- Dark lining for a recess beside a robot's console. It hides the inside of the hood.
- Datum: centre line x = 0, axle y = 0 (rearwards positive), floor z = 0.
- The recess's mouth, its corners seen from the front and their radii from above (x, z, corner radius): (220, 900), (216, 955, 45), (180, 976, 50), (137, 978, 9), (115, 937, 12).
- The mouth is cut straight down through a 3 mm skin that leans back 50 degrees from upright and passes y −192 at z 864.
- Below lies a flat lid, top at z 923.8, ending at x 217 at the side and at y 10 at the rear. The lining must stop before the rear end.
- The console's lower lip turns down inside x 110, ahead of y −102.
- No load; dust and wiping.
- 300 a year.

The lining has to look like one deep dark pocket, so it is a single moulding in dark PC-ABS with 2 mm walls and no paint.

Its outline runs 2.5 mm outside the mouth's lines, with the same radii taken from the front. At the skin's back the 2 mm wall starts about 0.6 mm outside the opening at the outer side and 4 mm above it at the top, and its front edge lands on the back of the hood's skin, where it is bonded out of sight.

The back wall stands at about y 5, ahead of the lid's end, and leans 11 degrees. The inner side leans 28 degrees with the console and the outer side about 3. With every wall leaning and the bottom open, the part leaves the mould straight upwards without slides.

The lower edge stops 0.6 mm above the lid, which forms the pocket's floor. The outer wall stands just beyond the lid's side edge, so a slit 1.2 mm wide stays open along it and the inside of the hood is not fully hidden. To close the view, the lid must be widened to x 220, so that it reaches under the wall's foot. The inner front corner is cut away to clear the console's lip.

CAD program (CadQuery, mm):

```python
"""Right console insert."""

import math
import cadquery as cq

PLATE = 3.04  # chassis, deck, shelves, roofs, brackets
WALL = 3  # moulded covers
THIN_SKIN = 1.8
SEAM = 0.6
KNEE_Y, KNEE_Z, LEAN = -192, 864, 50  # the arch leans back from here
MOUTH = [(220, 900, 0), (216, 955, 45), (180, 976, 50), (137, 978, 9), (115, 937, 12)]  # recess beside the console
SCOOP_Y = 5  # back of the recesses
SCOOP_WALL = 2
FLOOR_Z, LEVEL, DOOR_H = 308, 338, 265
TRACK_T = 8
ROOF_TOP = FLOOR_Z + DOOR_H + TRACK_T + PLATE
LID_Z = ROOF_TOP + LEVEL
FAR = 1200
BROW = cq.Plane(
    origin=(0, KNEE_Y, KNEE_Z),
    xDir=(1, 0, 0),
    normal=(0, -math.cos(math.radians(LEAN)), math.sin(math.radians(LEAN))),
)


def beyond(plane, offset):
    """A large block on the normal side of a plane."""
    return cq.Workplane(plane).workplane(offset=offset).rect(2 * FAR, 2 * FAR).extrude(FAR)


def brow_y(z):
    return KNEE_Y + (z - KNEE_Z) * math.tan(math.radians(LEAN))


def scoop_body(depth):
    """The right recess's dark insert as a solid."""
    corners = [(MOUTH[0][0] - 1, 900, 0), *MOUTH[1:4], (95, 900, 0)]
    front, rear = -170, SCOOP_Y + 20
    grow = SCOOP_WALL + 0.5 - depth
    body = (
        cq.Workplane("XZ", origin=(0, front, 0))
        .polyline([c[:2] for c in corners])
        .close()
        .offset2D(grow, "intersection")
        .extrude(front - rear)
    )
    for x, z, radius in corners:
        if radius:
            corner = cq.selectors.NearestToPointSelector((x, (front + rear) / 2, z))
            body = body.edges("|Y").edges(corner).fillet(radius + grow)
    back = cq.Plane(origin=(0, SCOOP_Y, LID_Z), xDir=(1, 0, 0), normal=(0, 1, 0.2))
    body = body.cut(beyond(back, -depth))
    return body.faces(">Y").edges("not <Z").fillet(8 - depth)


def make_right_console_insert():
    chin = (
        cq.Workplane("XY")
        .box(150, FAR, 2 * FAR, centered=False)
        .translate((0, brow_y(MOUTH[-1][1]) + 4 - FAR, -FAR))
    )
    return (
        scoop_body(0)
        .intersect(beyond(cq.Plane.XY(), LID_Z + THIN_SKIN + SEAM))
        .cut(beyond(BROW, -WALL))
        .cut(scoop_body(SCOOP_WALL))
        .cut(chin)  # clear of the console's chin
    )


result = make_right_console_insert()
```
